- Passes the base motor's torque to a hollow reducer, round a standing cable tube 50 mm across.
- Datum: end face of the reducer's input shaft; heights are measured away from the reducer.
- Input shaft: 112 mm outside, 54 mm bore, six M6 threads on a 100 mm circle. The reducer's case, in which the shaft turns, begins 3 mm below the datum.
- Pinion: 30 teeth, module 2, 20°, centres 96 mm apart. Its teeth lie from 12 to 30 mm, and it slides in from above. Total backlash is 0.1 mm, shared equally.
- Steady bearing: 65 × 85 × 10 mm, from 43 to 53 mm. Its outer ring floats.
- Load: 425 N at the teeth, up to 1,360 rpm, reversing constantly.
- Runs in grease.
- Yearly need: 300.

Centres of 96 mm and a 30-tooth pinion at module 2 fix 66 teeth. At 425 N on a 16 mm face, tooth bending is only about 30 MPa, so wear decides the material. The mesh reverses all day and must keep its backlash, hence 16MnCr5, turned, hobbed, case-hardened and ground.

The face lies from 13 to 29 mm, inside the pinion's length. Its upper tooth ends are chamfered by 1.5 mm, where the pinion enters.

A rim 2 mm deep centres the gear on the 112 mm shaft end and stays 1 mm off the reducer's case. The bore is 54 mm, which clears the cable tube by 2 mm all round. Six through holes take the screws. Their heads sit just outside the 85 mm bearing, so the bearing can be pressed on to the 65 mm journal first and the screws still reached.

CAD program (FreeCAD, mm):

```python
"""Centre gear. The brief's datum, the end face of the input shaft, lies at z = 229; z runs away from the reducer."""

import math
import FreeCAD as App
import Part
from FreeCAD import Vector

LEAD = 0.6  # lead-in chamfer of seats and spigots
CLEAR = {3: 3.4, 4: 4.5, 5: 5.5, 6: 6.6, 8: 9, 10: 11, 16: 18}
TURRET_Z = 216
DRUM_TOP = 306
GEAR_M = 2
CENTRE_N = 66
GEAR_Z = 242
GEAR_W = 16
BACKLASH, TOOTH_END = 0.05, 1.5  # off each gear's teeth; chamfer of the ends that slide into mesh
GEAR_BEARING_Z = 272
J1_INPUT = (54, 112, 100, 6, 13)


def polar(r, degrees):
    return Vector(r * math.cos(math.radians(degrees)), r * math.sin(math.radians(degrees)), 0)


def spun(profile):
    """A solid of revolution about z from (diameter, z) corners; a third number breaks that corner."""
    # drawn on the YZ plane, so that the seam falls in a gap between teeth
    points = []
    for before, corner, after in zip([profile[-1], *profile], profile, [*profile[1:], profile[0]]):
        here = Vector(0, corner[0] / 2, corner[1])
        if len(corner) > 2:
            for p in (before, after):
                points.append(here + (Vector(0, p[0] / 2, p[1]) - here).normalize() * corner[2])
        else:
            points.append(here)
    face = Part.Face(Part.makePolygon(points + [points[0]]))
    return face.revolve(Vector(0, 0, 0), Vector(0, 0, 1), 360)


def spur_outline(teeth, module):
    """Involute teeth, 20 degrees, the first on +x."""
    pitch = module * teeth / 2
    base, tip, root = pitch * math.cos(math.radians(20)), pitch + module, pitch - 1.25 * module

    def involute(r):
        a = math.acos(min(base / r, 1))
        return math.tan(a) - a

    def half(r):
        return math.degrees((math.pi * module / 2 - BACKLASH) / (2 * pitch) + involute(pitch) - involute(r))

    start, edges = max(base, root + 0.3 * module), []
    radii = [start, (start + tip) / 2, tip]
    foot = half(start) + math.degrees(0.12 * module / root)
    for k in range(teeth):
        a = 360 * k / teeth
        rise, fall = ([polar(r, a + i * half(r)) for r in radii] for i in (-1, 1))
        edges += [
            Part.LineSegment(polar(root, a - foot), rise[0]).toShape(),
            Part.Arc(*rise).toShape(),
            Part.LineSegment(rise[2], fall[2]).toShape(),
            Part.Arc(*fall[::-1]).toShape(),
            Part.LineSegment(fall[0], polar(root, a + foot)).toShape(),
            Part.LineSegment(polar(root, a + foot), polar(root, a + 360 / teeth - foot)).toShape(),
        ]
    return Part.Face(Part.Wire(edges))


def cut_teeth(shape, teeth, low, high):
    blank = Part.makeCylinder(GEAR_M * (teeth / 2 + 2), high - low)
    gaps = blank.cut(spur_outline(teeth, GEAR_M).extrude(Vector(0, 0, high - low)))
    return shape.cut(gaps.translated(Vector(0, 0, low)))


J1_INPUT_Z = TURRET_Z + J1_INPUT[4]
CENTRE_GEAR = [
    (J1_INPUT[1], J1_INPUT_Z - 2, 0.4),
    (J1_INPUT[1] + 8, J1_INPUT_Z - 2, 0.5),
    (J1_INPUT[1] + 8, GEAR_Z, 1),
    (GEAR_M * (CENTRE_N + 2), GEAR_Z),
    (GEAR_M * (CENTRE_N + 2), GEAR_Z + GEAR_W, TOOTH_END),
    (70, GEAR_Z + GEAR_W, 1),
    (70, GEAR_BEARING_Z),
    (65.01, GEAR_BEARING_Z),
    (65.01, GEAR_BEARING_Z + 9.5, LEAD),
    (J1_INPUT[0], GEAR_BEARING_Z + 9.5, LEAD),
    (J1_INPUT[0], J1_INPUT_Z),
    (J1_INPUT[1], J1_INPUT_Z),
]

gear = spun(CENTRE_GEAR)
gear = cut_teeth(gear, CENTRE_N, GEAR_Z, GEAR_Z + GEAR_W)
gear = gear.cut([Part.makeCylinder(CLEAR[6] / 2, DRUM_TOP, polar(J1_INPUT[2] / 2, 60 * k)) for k in range(6)])

result = gear
Part.show(result)
```
